This pulley takes the first belt stage of a robot's wrist drive. It must give 2.8:1 from a 20-tooth pinion with a 3 mm pitch belt (3GT), 9 mm wide. We need 500 a year.

Datum: the upper face of the shaft's upper bearing; up is positive.
- **Belt:** runs from −7 to +2 mm.
- **Shaft:** Ø8, ends at +11.5 mm, with a 2 mm key whose top lies 4.8 mm from the axis. A washer and screw on the shaft's end will clamp the pulley down.
- **Bearing:** inner ring Ø11.5; the fixed outer ring has a Ø22 flange, flush with the datum.
- **Bearing holder:** a fixed neck, Ø28, up to −1.8 mm. It widens at −14.5 mm.

Torque is 1.15 N·m, reversing.

The ratio gives 56 teeth, Ø52.7 over the tips. The belt runs level with the bearing, so the pulley has to hang down round it. I dish the underside to Ø31, 9 mm deep, which leaves 1.5 mm round the holder's neck.

The toothed rim runs from −8 to +4 mm, so the belt has at least 1 mm on each side. A 3 mm web joins it to the hub. Under the web a Ø11.4 boss, 1 mm high, rests on the bearing's inner ring and keeps the web off the fixed one.

The hub is Ø16 and ends at 12 mm, 0.5 mm beyond the shaft, so that the washer clamps it. Above the keyway 3 mm of metal remains.

It is turned from toothed 6061 bar, which saves cutting teeth. The bore is reamed, the dish milled and the keyway broached.

The model, in CadQuery:

```python
"""Countershaft pulley. Its boss bears on the upper bearing's inner ring, at z = 0."""

import math
import cadquery as cq

LEAD_IN = 0.5  # chamfer on the outer edge of the hub's upper end
SMALL_KEY_W, SMALL_KEY_TOP = 2, 4.8  # DIN 6885; top is measured from the shaft's axis
KEY_ROOM = 0.2
SHAFT_BEARING = (8, 19, 6)
BELT_PITCH = 3
PITCH_LINE = 0.38
TOOTH_H, TOOTH_TIP_R, TOOTH_FLANK_R, TOOTH_FLANK_AT, TOOTH_ROOT_R = 1.14, 0.85, 1.52, 0.61, 0.25
MOTOR_BELT_LARGE, MOTOR_BELT_Z = 56, 61.5
BELT_ROOM = 1  # on each side of a belt
BOSS_D = 11.4
IDLER_BOSS = 1
IDLER_DISH, IDLER_WEB, IDLER_HUB_D, IDLER_HUB_L = 31, 3, 16, 12  # the countershaft pulley hangs down round the upper bearing


def pitch_r(teeth):
    return teeth * BELT_PITCH / math.pi / 2


def tip_r(teeth):
    return round(pitch_r(teeth) - PITCH_LINE, 2)


UPPER_BEARING_Z = 19.5
FRAME_H = 43


def chamfered(section):
    """A turned piece's corners (diameter, z) as (radius, z); a third number chamfers that corner."""
    points = [cq.Vector(corner[0] / 2, corner[1]) for corner in section]
    outline = []
    for k, (point, corner) in enumerate(zip(points, section)):
        ends = [point + (points[j % len(points)] - point).normalized() * corner[2] for j in (k - 1, k + 1)] if len(corner) > 2 else [point]
        outline += [(round(end.x, 4), round(end.y, 4)) for end in ends]
    return outline


def turned(section):
    """Revolves a half section about z."""
    return cq.Workplane("XZ").polyline(chamfered(section)).close().revolve(360, (0, 0, 0), (0, 1, 0))


def tooth():
    """A belt's tooth, standing on the y axis and pointing to -x; it runs on a little into the belt's back."""
    tip = cq.Vector(TOOTH_TIP_R - TOOTH_H, 0)
    flank = cq.Vector(tip.x + math.sqrt((TOOTH_FLANK_R - TOOTH_TIP_R) ** 2 - TOOTH_FLANK_AT**2), -TOOTH_FLANK_AT)
    root = cq.Vector(-TOOTH_ROOT_R, flank.y + math.sqrt((TOOTH_FLANK_R + TOOTH_ROOT_R) ** 2 - (flank.x + TOOTH_ROOT_R) ** 2))
    upper, lower = (flank + (centre - flank).normalized() * TOOTH_FLANK_R for centre in (tip, root))
    return (
        cq.Workplane("XY", origin=(0, 0, -20))
        .moveTo(upper.x, -upper.y)
        .radiusArc((upper.x, upper.y), TOOTH_TIP_R)
        .radiusArc((lower.x, lower.y), TOOTH_FLANK_R)
        .radiusArc((0, root.y), -TOOTH_ROOT_R)
        .lineTo(0.5, root.y)
        .lineTo(0.5, -root.y)
        .lineTo(0, -root.y)
        .radiusArc((lower.x, -lower.y), -TOOTH_ROOT_R)
        .radiusArc((upper.x, -upper.y), TOOTH_FLANK_R)
        .close()
        .extrude(60)
    )


def pulley(section, teeth):
    """Turns a section and cuts its grooves, which are the belt's teeth, with no gap."""
    groove = tooth().val()
    grooves = cq.Workplane("XY").polarArray(tip_r(teeth), 0, 360, teeth).eachpoint(lambda loc: groove.moved(loc))
    return turned(section).cut(grooves)


def keyway(w, top):
    return cq.Workplane("XY").box(top + KEY_ROOM, w, 100, centered=(False, True, True))


IDLER_TIP = 2 * tip_r(MOTOR_BELT_LARGE)
IDLER_LOW = MOTOR_BELT_Z - BELT_ROOM - FRAME_H - UPPER_BEARING_Z - SHAFT_BEARING[2]
IDLER_OUTSIDE = [(IDLER_TIP, IDLER_LOW), (IDLER_TIP, IDLER_BOSS + IDLER_WEB), (IDLER_HUB_D, IDLER_BOSS + IDLER_WEB),
                 (IDLER_HUB_D, IDLER_HUB_L, LEAD_IN), (SHAFT_BEARING[0], IDLER_HUB_L, 0.3)]
IDLER_PULLEY = [(SHAFT_BEARING[0], 0, 0.3), (BOSS_D, 0), (BOSS_D, IDLER_BOSS), (IDLER_DISH, IDLER_BOSS), (IDLER_DISH, IDLER_LOW), *IDLER_OUTSIDE]

result = pulley(IDLER_PULLEY, MOTOR_BELT_LARGE).cut(keyway(SMALL_KEY_W, SMALL_KEY_TOP))
```
